Cover for the top of an exoskeleton's right hip joint, to keep clothing and fingers off screws and the rod's end. Datum: the pivot axis at the joint's inner face.

- Joint: from 36 mm behind to 20 forward, 45 up, 24 outward. Its outer plate, the cheek, 18 to 24 mm outward, reaches 36 forward level with the pivot. Between it and the inner plate, the fork, swings the thigh's tongue. The joint's outer face may stay bare.
- An M3 tapped hole in its rear edge, 31 mm up and 11.5 outward.
- On the inner face a flattened rod lies 25 mm up, reaching 20 mm forward; its screw heads stand 7 mm inward. From 30 mm behind, the 8 mm rod curves inward at 18 mm radius.
- A sleeve, 34.5 mm outside, must butt on the cover. Its end is centred 48 mm behind, 25 up, 9 inward, and faces outward, 10 degrees forward.
- A 2.5 mm lead leaves the sleeve 7.5 mm above its centre and rises over the joint; it is laid in from the side.
- The wearer's hip allows 20 mm inward.
- A second cover closes the inner side from below, up to 7.5 mm above the pivot.
- Fitted from above, after joint and rod. 40 a year.

Joint, rod, sleeve and lead meet here at odd angles, and only 40 are needed a year, so this is a PA12 piece printed from powder, with no tool and no draft.

Every pocket opens downward, so the cover drops on from above: one for the joint's top with 0.3 mm play above and inward (the screw draws the rear wall against the joint), one 9 mm deep for the rod's flat and its screw heads, and a curved channel 11 mm wide for the 8 mm rod. The outer side is open, flush with the joint's face, as is the front of the joint's pocket, where the cheek reaches past the cover; the inner side reaches only 13 mm inward.

A slanted face at the rear meets the sleeve squarely. A 3.5 mm slot, open to that face and to the top, takes the lead from the side; the sleeve's end then closes it. The rear wall is 4 mm thick and holds the single screw in a 1.5 mm deep recess. That wall also has a gabled window.

CAD program (FreeCAD, mm):

```python
"""Upper guard right."""

import FreeCAD as App
import Part
from FreeCAD import Vector
from math import cos, degrees, radians, sin

HIP_X, HIP_Y, HIP_Z = 153, 25, 289  # the fork's inner face, and the pivot, which stands behind the widest part of the pelvis
STRUT_X, STRUT_Y, CLAMP_Z = 85, -17, HIP_Z + 166
ELBOW_D = 8
FLAT_L = 40
GROOVE_H = 1.2
ELBOW_Z, ELBOW_HEADING, ELBOW_R, KNUCKLE_R = HIP_Z + 25, -8, 28, 18
SWEEP_R, CURL_HEADING = 45, 10  # the elbow's sleeve takes wider curves than its rod: none under the conduit's least radius
ELBOW_TOP = CLAMP_Z - 4
NOTCH_W = 3.5
LEAD_D = 2.5
ROD_LEAD = 7.5
COLLAR_Z = ELBOW_Z + SWEEP_R
FORK_T, TONGUE_T, THRUST, CHEEK_T = 8, 8, 1, 6
CHEEK_AT = FORK_T + TONGUE_T + 2 * THRUST
CHEEK_R = 36
CROWN_REAR = -CHEEK_R
CROWN_TOP = 45
GUARD_SCREW = (31, 11.5)  # above the pivot, and out from the fork's inner face
GUARD_SPLIT = 8
GUARD_WALL = 4
GUARD_SINK = 1.5
GUARD_OUT = CHEEK_AT + CHEEK_T
GUARD_BEHIND = [(-25, 0), (25, 0), (25, 40), (18, 57), (13, 57), (-5, 48), (-15, 42), (-25, 28)]
GUARD_WINDOW = [(8, 0), (8, 14), (15, 26), (21, 16), (21, 0)]
GUARD_SIDE = [(-70, 0), (24, 0), (24, 40), (6, 58), (-32, 58), (-44, 48), (-70, 38)]
GUARD_ABOVE = [(7, CROWN_REAR - GUARD_WALL), (GUARD_OUT - 2, CROWN_REAR - GUARD_WALL), (GUARD_OUT, CROWN_REAR - 2), (GUARD_OUT, 16), (14, 24), (-12, 24)]
M3_HOLE = 3.4
PRINT_PLAY = 0.3  # a side, between a printed piece and what it fits


def move(x, y, z):
    return App.Placement(Vector(x, y, z), App.Rotation())


def turn(axis, angle):
    return App.Placement(Vector(0, 0, 0), App.Rotation(axis, angle))


class Route:
    """The centre line of bent stock. It starts at the origin along z; side 0 bends toward x, side 90 toward y."""

    def __init__(self, bends, last):
        self.legs, self.length = [], 0
        frame = App.Placement()
        for feed, side, angle, radius in [*bends, (last, 0, 0, 0)]:
            for length, r in ((feed, 0), (radians(angle) * radius, radius)):
                if length:
                    self.legs.append((self.length, length, frame, side, r))
                    frame, self.length = self.step(frame, length, side, r), self.length + length

    @staticmethod
    def step(frame, length, side, radius):
        if not radius:
            return frame * move(0, 0, length)
        z = Vector(0, 0, 1)
        bend = turn(Vector(0, 1, 0), degrees(length / radius))
        return frame * turn(z, side) * move(radius, 0, 0) * bend * move(-radius, 0, 0) * turn(z, -side)

    def at(self, s):
        start, _, frame, side, radius = [leg for leg in self.legs if leg[0] <= max(s, 0)][-1]
        return self.step(frame, s - start, side, radius)


def frame(origin, z_dir, x_dir):
    x, z = Vector(*x_dir), Vector(*z_dir)
    return App.Placement(Vector(*origin), App.Rotation(x, z.cross(x), z, "ZXY"))


def polar(radius, angle):
    return radius * cos(radians(angle)), radius * sin(radians(angle))


def prism(place, points, start, end):
    """A polygon drawn in the place's xy plane, solid from start to end along its z."""
    corners = [place.multVec(Vector(x, y, start)) for x, y in points]
    face = Part.Face(Part.makePolygon(corners + corners[:1]))
    return face.extrude(place.Rotation.multVec(Vector(0, 0, end - start)))


ELBOW_RUN = (HIP_X + GROOVE_H - ELBOW_D / 2 - STRUT_X - KNUCKLE_R * (1 - sin(radians(ELBOW_HEADING)))) / cos(radians(ELBOW_HEADING)) - ELBOW_R
KNUCKLE_Y = STRUT_Y + polar(ELBOW_R + ELBOW_RUN, ELBOW_HEADING)[1] + polar(KNUCKLE_R, ELBOW_HEADING)[0]
ELBOW = Route([(ELBOW_TOP - ELBOW_Z - ELBOW_R, 0, 90, ELBOW_R), (ELBOW_RUN, -90, 90 - ELBOW_HEADING, KNUCKLE_R)], HIP_Y + FLAT_L / 2 - KNUCKLE_Y)
SWEEP = Route([(ELBOW_TOP - COLLAR_Z, 0, 90, SWEEP_R), (0, -90, CURL_HEADING - ELBOW_HEADING, SWEEP_R)], 1)
SWEEP_TO = SWEEP.legs[3][0]
AT_ELBOW = frame((STRUT_X, STRUT_Y, ELBOW_TOP), (0, 0, -1), (*polar(1, ELBOW_HEADING), 0))
AT_HIP = frame((HIP_X, HIP_Y, HIP_Z), (1, 0, 0), (0, 1, 0))
PLAN = frame((0, 0, 0), (0, 1, 0), (0, 0, 1))  # seen from above: outward, forward
REAR = frame((0, 0, 0), (-1, 0, 0), (0, 0, 1))  # seen from behind: outward, up
SLEEVE_END = AT_HIP.inverse() * AT_ELBOW * SWEEP.at(SWEEP_TO)
GUARD_LEAD = SLEEVE_END * move(ROD_LEAD, 0, 3 * LEAD_D)


def make_knuckle_slot(width, height):
    """The rod's knuckle seen from above, with round ends, from the pivot's level up."""
    start, length = ELBOW.legs[3][:2]
    a, m, b = (AT_HIP.inverse() * AT_ELBOW * ELBOW.at(start + length * t) for t in (0, 0.5, 1))
    r = width / 2
    outer, inner = Vector(0, r, 0), Vector(0, -r, 0)
    wire = Part.Wire([
        Part.Arc(a.multVec(outer), m.multVec(outer), b.multVec(outer)).toShape(),
        Part.Arc(b.multVec(outer), b.multVec(Vector(0, 0, r)), b.multVec(inner)).toShape(),
        Part.Arc(b.multVec(inner), m.multVec(inner), a.multVec(inner)).toShape(),
        Part.Arc(a.multVec(inner), a.multVec(Vector(0, 0, -r)), a.multVec(outer)).toShape(),
    ])
    slot = Part.Face(wire).extrude(Vector(0, height, 0))
    return slot.translated(Vector(0, HIP_Z - ELBOW_Z, 0))


def make_upper_guard_right():
    """Drops over the joint's top and the elbow rod's end; the elbow sleeve butts on its slanted face, and closes the slot that the lead is laid in.
    x forward, y up, z outward; the origin is on the pivot axis at the joint's inner face."""
    face = [(p.z, p.x) for p in (SLEEVE_END.multVec(Vector(0, y, 0)) for y in (-21, 20))]
    guard = prism(PLAN, [*face, (face[1][0] + 3, face[1][1] + 2), *GUARD_ABOVE], GUARD_SPLIT, GUARD_SPLIT + 50)
    guard = guard.common(prism(REAR, GUARD_BEHIND, -70, 70))
    guard = guard.common(prism(App.Placement(), GUARD_SIDE, -30, 30))

    # room for fork and cheek
    guard = guard.cut(Part.makeBox(70, CROWN_TOP + PRINT_PLAY, 30, Vector(CROWN_REAR, 0, -PRINT_PLAY)))
    # the gabled window behind the tongue
    guard = guard.cut(prism(REAR, GUARD_WINDOW, -CROWN_REAR - GUARD_WALL, -CROWN_REAR + GUARD_WALL))
    # for the rod's flat and its screws
    guard = guard.cut(Part.makeBox(55.5, 36, 9, Vector(CROWN_REAR + 2, 0, -9)))
    # for the rod's knuckle
    guard = guard.cut(make_knuckle_slot(ELBOW_D + 3, ELBOW_Z - HIP_Z + ROD_LEAD + 2))
    # for the lead
    lead = Part.makeBox(40, NOTCH_W, 5 * LEAD_D, Vector(0, -NOTCH_W / 2, -5 * LEAD_D))
    guard = guard.cut(lead.transformed((GUARD_LEAD * move(-2, 0, 2)).toMatrix()))

    screw = Vector(CROWN_REAR - GUARD_WALL, *GUARD_SCREW)
    guard = guard.cut(Part.makeCylinder(M3_HOLE / 2, GUARD_WALL + 1, screw, Vector(1, 0, 0)))
    guard = guard.cut(Part.makeCylinder(7 / 2, GUARD_SINK, screw, Vector(1, 0, 0)))
    return guard.removeSplitter()


result = make_upper_guard_right()
Part.show(result)
```
